Two large ball bearings carry the output of a robot reducer, and their preload depends on one gap that varies from unit to unit. This part fills the gap.

- It goes over a 140.02 mm seat, between an iron collar 152 mm across and the side face of a bearing inner ring. That face spans 142 to 153.5 mm. Three notches in the collar, 16 mm wide at its edge and 5.5 mm deep, let a puller grip behind this part and the inner ring.
- The gap, taken with the bearings' play just gone, is gauged before assembly and comes out between 0.85 and 1.65 mm. The fill must be 0.05 mm thicker than the gap, to 0.01 mm: this excess is the preload.
- The bearing's cage and outer ring turn relative to it and must not be touched.
- Load: 2,156 Nm of tilt and 7,840 N of thrust may both pass through it.
- It stands still, in grease. 5,000 a year, spread over all thicknesses.

A flat ring ground to thickness does this. It is laser cut from 2 mm C45 sheet, since 5,000 a year of so large a ring hardly pays for a blanking tool, and one blank serves every grade. Both faces are then ground, in steps of 0.01 mm from 0.9 to 1.7; the nominal is 1 mm.

The bore is 140.5 mm, which drops over the seat with 0.24 mm a side. The outside is 152 mm, level with the collar and inside the edge of the inner ring, so it stays clear of the cage.

The bearing face covers a band 5 mm wide. Tilt puts about 4 x 2,156,000 / (π x 147²) = 127 N on each millimetre of its circle, and thrust adds 17. That makes 29 MPa. Over a notch the collar gives no backing, and the load moves to the notch's edges. Even three times the pressure there, 86 MPa, is far below the 300 MPa or so at which soft C45 yields, so the steel needs no hardening.

CAD program (OpenSCAD, mm):

```openscad
// Preload spacer.

$fn = 360;

MAIN_BORE = 140;
SPACER_D = 152;
SPACER_T = 1;  // for bearings of full width; grades of 0.9 to 1.7 in steps of 0.01 give 0.05 of preload
SPACER_BORE = MAIN_BORE + 0.5;
eps = 0.01;

difference() {
    cylinder(d = SPACER_D, h = SPACER_T);
    translate([0, 0, -eps])
        cylinder(d = SPACER_BORE, h = SPACER_T + 2 * eps);
}
```
